- Raises a small robot's electronics tray above its tail plate.
- Datum: pedestal centre on the plate's flat top, x rearward.
- From below: 2.9 mm screws on the centreline at x = −37 and +14, reaching 7.5 mm up, and a raised key 14 × 4 × 1.2 mm at the datum, along x.
- From above: the tray's underside at 19.4 mm, with screw holes at x = ±12 whose 2.9 mm screws reach 7.5 mm down, and a slot 14.4 × 4.4 mm through its 2 mm floor at the datum.
- Forward of x = −59 a servo bracket stands in the way.
- Tray and boards weigh about 70 g; allow 3 g in handling, or 2 N.
- Dry indoor use, three pieces a year.

Screws enter from both ends, and two of them are almost in line, at x = 14 below and x = 12 above. Each blind pilot hole is 8.4 mm deep, so the 19.4 mm height still leaves 2.6 mm between them.

With 2 N to carry, strength isn't the question. A plain block of 38 × 31 mm gives the tray a broad seat, and a PLA print at 30% infill keeps it light. It is printed upright so that the pilot holes come out round.

The forward plate screw lies beyond the block. A lug 6.4 mm wide and 10.4 mm high reaches out to it, ending at x = −42, well short of the bracket, with 3 mm blends where it meets the block. A keyway below and a 1.2 mm high key on top stop plate, pedestal and tray from turning on each other.

The part in FreeCAD (millimetres):

```python
"""Tray pedestal."""

import math

import FreeCAD as App
import Part
from FreeCAD import Vector

FIT, LEAD_IN, BED_EDGE = 0.2, 0.3, 0.4
TAPPING_PILOT = 2.4
PILOT_DEEP = 8.4
FOOT_LENGTH, FOOT_WIDTH = 38, 31
LUG_LENGTH, LUG_WIDTH, LUG_HEIGHT, LUG_ROOT = 23, 6.4, 10.4, 3
FOOT_SCREWS = [(-37, 0), (14, 0)]
KEY_LENGTH, KEY_WIDTH, KEY_HEIGHT = 14, 4, 1.2
PEDESTAL_HEIGHT = 19.4
TRAY_SCREWS = [(-12, 0), (12, 0)]  # from the pedestal's middle


def key_outline(x, z, play=0):
    r = KEY_WIDTH / 2 + play
    end = KEY_LENGTH / 2 + play
    c = end - r
    return Part.Face(Part.Wire([
        Part.LineSegment(Vector(x - c, -r, z), Vector(x + c, -r, z)).toShape(),
        Part.Arc(Vector(x + c, -r, z), Vector(x + end, 0, z), Vector(x + c, r, z)).toShape(),
        Part.LineSegment(Vector(x + c, r, z), Vector(x - c, r, z)).toShape(),
        Part.Arc(Vector(x - c, r, z), Vector(x - end, 0, z), Vector(x - c, -r, z)).toShape(),
    ]))


def add_rib(part, outline, height):
    # A low rib with a lead-in, which locates and clocks the piece above it
    rib = outline.extrude(Vector(0, 0, height))
    top = rib.BoundBox.ZMax
    rib = rib.makeChamfer(LEAD_IN, [e for e in rib.Edges if abs(e.CenterOfMass.z - top) < 0.01])
    return part.fuse(rib).removeSplitter()


def add_foot(height):
    """A block with a screw lug, a keyway and two pilot holes."""
    wall, side = -FOOT_LENGTH / 2, FOOT_WIDTH / 2
    tip, y = wall - LUG_LENGTH, LUG_WIDTH / 2
    root_x, root_y = wall - LUG_ROOT, y + LUG_ROOT
    m = LUG_ROOT * math.sqrt(0.5)
    block = Part.makePolygon([
        Vector(wall, -root_y, 0), Vector(wall, -side, 0), Vector(-wall, -side, 0),
        Vector(-wall, side, 0), Vector(wall, side, 0), Vector(wall, root_y, 0),
    ])
    lug = Part.makePolygon([
        Vector(root_x, y, 0), Vector(tip, y, 0), Vector(tip, -y, 0), Vector(root_x, -y, 0),
    ])
    roots = [
        Part.Arc(Vector(wall, s * root_y, 0),
                 Vector(root_x + m, s * (root_y - m), 0),
                 Vector(root_x, s * y, 0)).toShape()
        for s in (1, -1)
    ]
    outline = Part.Wire(block.Edges + [roots[0]] + lug.Edges + [roots[1]])
    foot = Part.Face(outline).extrude(Vector(0, 0, LUG_HEIGHT))
    foot = foot.makeChamfer(BED_EDGE, [e for e in foot.Edges if abs(e.CenterOfMass.z) < 0.01])
    upper = Part.makeBox(FOOT_LENGTH, FOOT_WIDTH, height - LUG_HEIGHT,
                         Vector(wall, -side, LUG_HEIGHT))

    # The lug's top blends into the wall.
    corner = Vector(wall, -y, LUG_HEIGHT)
    low = Vector(root_x, -y, LUG_HEIGHT)
    high = Vector(wall, -y, LUG_HEIGHT + LUG_ROOT)
    middle = Vector(root_x + m, -y, LUG_HEIGHT + LUG_ROOT - m)
    blend = Part.Face(Part.Wire([
        Part.LineSegment(low, corner).toShape(),
        Part.LineSegment(corner, high).toShape(),
        Part.Arc(high, middle, low).toShape(),
    ])).extrude(Vector(0, LUG_WIDTH, 0))
    foot = foot.fuse(upper).removeSplitter().fuse(blend).removeSplitter()

    foot = foot.cut(key_outline(0, 0, FIT).extrude(Vector(0, 0, KEY_HEIGHT + 0.4)))
    for place, depth in zip(FOOT_SCREWS, (LUG_HEIGHT, PILOT_DEEP)):
        foot = foot.cut(Part.makeCylinder(TAPPING_PILOT / 2, depth, Vector(*place, 0)))
    return foot


pedestal = add_foot(PEDESTAL_HEIGHT)
pedestal = add_rib(pedestal, key_outline(0, PEDESTAL_HEIGHT), KEY_HEIGHT)
for x, y in TRAY_SCREWS:
    pedestal = pedestal.cut(
        Part.makeCylinder(TAPPING_PILOT / 2, PILOT_DEEP, Vector(x, y, PEDESTAL_HEIGHT - PILOT_DEEP))
    )

result = pedestal
Part.show(result)
```
